- Housing of a small heater that shrinks sleeves over fibre joints.
- Datum: deck surface, under the heater's middle; x along the fibre, y rear, z up.
- Heated trough: 64 long, 6.8 wide, 4.9 high, underside z 12.6, at 200 °C. Tabs reach x ±37.3, with 2.2 tapping screws at ±34.8. A heating foil, 60 long and 0.25 thick, covers the trough's floor and its sides up to z 16.35.
- Deck: 2.9 tapping screws from below at (±46, 3.5). A fan blows up through the deck under the trough; the air must leave rearward.
- A lid (|x| under 40.1) and two end clamps open 115° on 2 mm pins at y 11.5, z 11.5. Their ears fill |x| 36.4 to 38.6 and 52.6 to 54.8. The clamps' cheeks turn on the pins too, at |x| 58.2 to 61.3.
- Clamps press the fibre down at z 15, |x| 43 to 57.
- Magnets 3 x 2, flush: (±50, -5.7) at z 15; (±35.5, -6.3) at z 18.4.
- 1,500 a year.

At 200 °C the common case plastics soften, so this is moulded in PPS with 40% glass. It is open underneath with 2 mm walls, which lets the core form the inside and gives the fan's air a way up round the trough.

The trough touches the body only at its end tabs, on two shelves. Along its sides the slot leaves about 0.5 mm. The heating foil ends just under the roof, and needs half of that gap only while the trough is lowered in. Nine openings in the rear wall, 3.5 wide and 8 high, let the air out.

The middle rises to z 18.4 to form the channel, while the ends stay at z 15, where the clamps hold the fibre. Vees in the channel's end walls, 5 mm wide at the top and 1.2 at the bottom, lead it in.

PPS is brittle, so there are no snaps: screws go into cored pilots in round bosses. Four hinge lugs, 3 mm wide, stand 0.2 outside the ears and grip the pins. Two slides core their holes.

The part in CadQuery (millimetres):

```python
"""Oven body. The brief's datum lies at y 53.5, z 107 here."""

from math import cos, radians, sin, tan
import cadquery as cq

SIDES = (1, -1)  # right, left
SHUT_OFF = 3
WALL = 2
HALF = 61
DECK_Z = 107
SMALL_MAGNET = (3, 2)
OVEN_HALF, OVEN_Y, OVEN_Z, CHANNEL_Z, TROUGH_Y = 58, (44.5, 62), 122, 125.4, 53.5
OVEN_PIN = (65, 118.5)
OVEN_LUG_R = 3
SPLIT_X = 40.3
OVEN_LUG_X = ((38.8, 41.8), (55, 58))
TOOTH_X = 60.4
TROUGH_L = 64
TROUGH_W = 6
TROUGH_T = 0.4
TROUGH_Z = 119.6
TROUGH_END = 37.3
TROUGH_SCREWS = [(34.8, TROUGH_Y), (-34.8, TROUGH_Y)]
HEATER = (60, 4, 0.25)
OVEN_SCREWS = [(46, 57), (-46, 57)]
OVEN_MAGNET = (50, 47.8)
LID_MAGNETS = [(35.5, 47.2), (-35.5, 47.2)]


def pad(x0, x1, y0, y1, z0, z1, r=0, draft=0):
    """A block that narrows by the draft from z0 toward z1."""
    sketch = cq.Sketch().rect(abs(x1 - x0), abs(y1 - y0))
    if r:
        sketch = sketch.vertices().fillet(r).reset()
    plane = cq.Plane(((x0 + x1) / 2, (y0 + y1) / 2, z0), (1, 0, 0), (0, 0, z1 - z0))
    return cq.Workplane(plane).placeSketch(sketch).extrude(abs(z1 - z0), taper=draft)


def room(x0, x1, y0, y1, z0, z1, r, cove):
    """A moulded hollow from its mouth at z0, rounded in its corners and at its floor."""
    return pad(x0, x1, y0, y1, z0, z1, r, 0.5).faces(">Z" if z1 > z0 else "<Z").edges().fillet(cove)


def posts(points, d, z0, z1, draft=0):
    """Round bosses or holes, d across at z0."""
    height, way = abs(z1 - z0), cq.Vector(0, 0, z1 - z0)
    if draft:
        end = d / 2 - height * tan(radians(draft))
        post = cq.Solid.makeCone(d / 2, end, height, cq.Vector(0, 0, 0), way)
    else:
        post = cq.Solid.makeCylinder(d / 2, height, cq.Vector(0, 0, 0), way)
    return cq.Workplane("XY", origin=(0, 0, z0)).pushPoints(points).eachpoint(lambda at: post.moved(at), True)


def polar(centre, r, angle):
    return centre[0] + r * cos(radians(angle)), centre[1] + r * sin(radians(angle))


(y0, y1), (y, z), r = OVEN_Y, OVEN_PIN, OVEN_LUG_R
magnets = [(s * OVEN_MAGNET[0], OVEN_MAGNET[1]) for s in SIDES]

body = (
    pad(-OVEN_HALF, OVEN_HALF, y0, y1, DECK_Z, OVEN_Z, draft=0.5)
    .union(pad(-52, 52, y0 - 6, y0 + WALL, DECK_Z, DECK_Z + 1.5, 1))
    .edges(cq.selectors.NearestToPointSelector((0, y0, DECK_Z + 1.5)))
    .fillet(0.7)
)
body = body.union(pad(1 - SPLIT_X, SPLIT_X - 1, y0 + 0.15, y1 - 0.15, OVEN_Z, CHANNEL_Z, draft=0.5))

lug = (
    cq.Workplane("YZ")
    .moveTo(y1 - 1, DECK_Z)
    .lineTo(y + r + 0.1, DECK_Z)
    .lineTo(y + r, z)
    .threePointArc(polar(OVEN_PIN, r, 45), (y, z + r))
    .lineTo(y1 - 1, z + r)
    .close()
    .extrude(HALF, both=True)
)
for s in SIDES:
    body = body.union(pad(s * SPLIT_X, s * 51, y0 - 0.8, y0 + 1, DECK_Z, DECK_Z + 8, draft=1))
    # the tooth stands still, below the fibre
    tooth = (
        cq.Workplane("YZ", origin=(s * (OVEN_HALF - 1), 0, 0))
        .moveTo(56.3, 119.4)
        .lineTo(51.3, 112.5)
        .lineTo(52.2, 112)
        .lineTo(*polar(OVEN_PIN, r + 1.2, 250))
        .threePointArc(polar(OVEN_PIN, r + 1.2, 220), polar(OVEN_PIN, r + 1.2, 190))
        .close()
        .extrude(s * (TOOTH_X - OVEN_HALF + 1))
    )
    body = body.union(tooth)
    for x0, x1 in OVEN_LUG_X:
        body = body.union(lug.intersect(pad(s * x0, s * x1, y0, y + 10, DECK_Z, OVEN_Z, draft=0.5)))

for x, top in ((OVEN_HALF - WALL, OVEN_Z), (TROUGH_END + 0.1, CHANNEL_Z)):
    body = body.cut(room(-x, x, y0 + WALL, y1 - WALL, DECK_Z, top - WALL, 1.5, WALL / 2))

body = body.union(posts(OVEN_SCREWS, 6.6, OVEN_Z - WALL, DECK_Z, 0.5))
body = body.cut(posts(OVEN_SCREWS, 2.4, DECK_Z, OVEN_Z - WALL, 0.5))
for places, top in ((magnets, OVEN_Z), (LID_MAGNETS, CHANNEL_Z)):
    body = body.union(posts(places, 4.9, top - WALL, top - WALL - 1.3))
    body = body.cut(posts(places, SMALL_MAGNET[0] + 0.1, top - SMALL_MAGNET[1], top))

for s in SIDES:  # the channel's ends carry the trough
    body = body.union(
        pad(s * (TROUGH_L / 2 + 0.3), s * (TROUGH_END + 1.5), TROUGH_Y - 5, TROUGH_Y + 5, CHANNEL_Z - WALL, TROUGH_Z - WALL, draft=0.5)
    )
body = body.union(posts(TROUGH_SCREWS, 4.6, TROUGH_Z - WALL, TROUGH_Z - 6.6, 0.5))
body = body.cut(posts(TROUGH_SCREWS, 1.8, TROUGH_Z, TROUGH_Z - 6.6, 0.5))

half = TROUGH_W / 2 + TROUGH_T + HEATER[2] + 0.35
trough_slot = pad(-TROUGH_END - 0.5, TROUGH_END + 0.5, TROUGH_Y - half, TROUGH_Y + half, CHANNEL_Z, TROUGH_Z, draft=SHUT_OFF)
body = body.cut(trough_slot)

# leads the fibre in
lead_in = (
    cq.Workplane("YZ")
    .polyline([
        (TROUGH_Y + 0.6, OVEN_Z),
        (TROUGH_Y + 2.5, CHANNEL_Z),
        (TROUGH_Y - 2.5, CHANNEL_Z),
        (TROUGH_Y - 0.6, OVEN_Z),
    ])
    .close()
    .extrude(SPLIT_X, both=True)
)
body = body.cut(lead_in)

# The fan's air leaves at the rear
oven_vents = (
    cq.Workplane("XY", origin=(0, y1 - 1, DECK_Z))
    .rarray(7, 1, 9, 1)
    .rect(3.5, 6)
    .extrude(8, taper=SHUT_OFF)
)
body = body.cut(oven_vents)

pin_hole = cq.Workplane("YZ").center(y, z).circle(1).extrude(HALF, both=True)
result = body.cut(pin_hole)
```
